When a mitre saw's tilt is locked, a rod pulls this piece against the back of the tilting arm's wall and so squeezes the wall against a fixed hub. Measured from the arm's pivot and the back of that wall, the pivot is a 10 mm shoulder screw whose wave washer, which yields to take up play, leaves a gap of 6 mm, and the rod has a left-hand M8 thread, lies 28.4 mm from the pivot and ends 10 mm behind the wall; it passes through a curved slot 8.8 mm wide, and the room inside the arm is 42 mm in radius. The piece must not turn with the rod, which pulls with up to 2.5 kN, and 20,000 are required each year.

A plain M8 nut on the rod would spin with it, and at 13 mm across flats it would bear on only about 2 mm each side of the slot. I make a link-shaped plate that reaches from the rod to the pivot: the shoulder screw passes through a 10.2 mm eye and stops it turning.

The gap at the pivot sets the thickness at 6 mm. Six millimetres of thread is short for M8, so a 16 mm boss adds 3 mm behind the rod's hole. Over 9 mm, with half of that length taken as thread metal, 2.5 kN shears it at 2,500 / (0.5 × π × 8 × 9) = 22 MPa. Round the rod the plate is 22 mm wide, which leaves 6.6 mm bearing on the arm beyond the slot; on the pivot's side it bears as far as the eye. Its far end lies 39.4 mm from the pivot, inside the room.

The outline has straight sides, one flat face and one boss, which suits pressing and sintering in steel at this volume. The eye comes from the press; only the left-hand thread is drilled and tapped afterwards.

The model, in CadQuery:

```python
"""Clamp plate. The arm's pivot is the Z axis, and the rod lies on +X; the back of the arm's wall is at Z = 6, and the boss points away from it."""

import math
import cadquery as cq

TABLE_Z = 90
GRIP_Z = 60
KNOB_MODULE, KNOB_TEETH, GEAR_RISE = 1.5, 15, 10  # the two equal gears that turn the rod, and so set its place
BEVEL_ROD = (math.sqrt((KNOB_MODULE * KNOB_TEETH) ** 2 - GEAR_RISE ** 2), GRIP_Z + GEAR_RISE)


def polar(r, angle, centre=(0, 0)):
    return centre[0] + r * math.cos(math.radians(angle)), centre[1] + r * math.sin(math.radians(angle))


CLAMP_T, CLAMP_BOSS, CLAMP_REACH = 6, (16, 3), math.hypot(BEVEL_ROD[0], BEVEL_ROD[1] - TABLE_Z)
CLAMP_OUTLINE, CLAMP_EYE = [(0, 0, 14.5), (CLAMP_REACH, 0, 11)], (0, 0, 5.1)
CLAMP_HOLE = 8  # threads are drawn at their major diameter

(*a, ra), (*b, rb) = CLAMP_OUTLINE
open_ = math.degrees(math.acos((ra - rb) / math.dist(a, b)))

plate = (
    cq.Workplane("XY")
    .moveTo(*polar(ra, open_, a))
    .threePointArc(polar(ra, 180, a), polar(ra, -open_, a))
    .lineTo(*polar(rb, -open_, b))
    .threePointArc(polar(rb, 0, b), polar(rb, open_, b))
    .close()
    .extrude(CLAMP_T)
)
boss = cq.Workplane("XY").center(CLAMP_REACH, 0).circle(CLAMP_BOSS[0] / 2).extrude(-CLAMP_BOSS[1])

result = (
    plate.union(boss)
    .faces(">Z").workplane(origin=(*CLAMP_EYE[:2], 0)).hole(2 * CLAMP_EYE[2])
    .faces(">Z").workplane(origin=(CLAMP_REACH, 0, 0)).hole(CLAMP_HOLE)
)
```
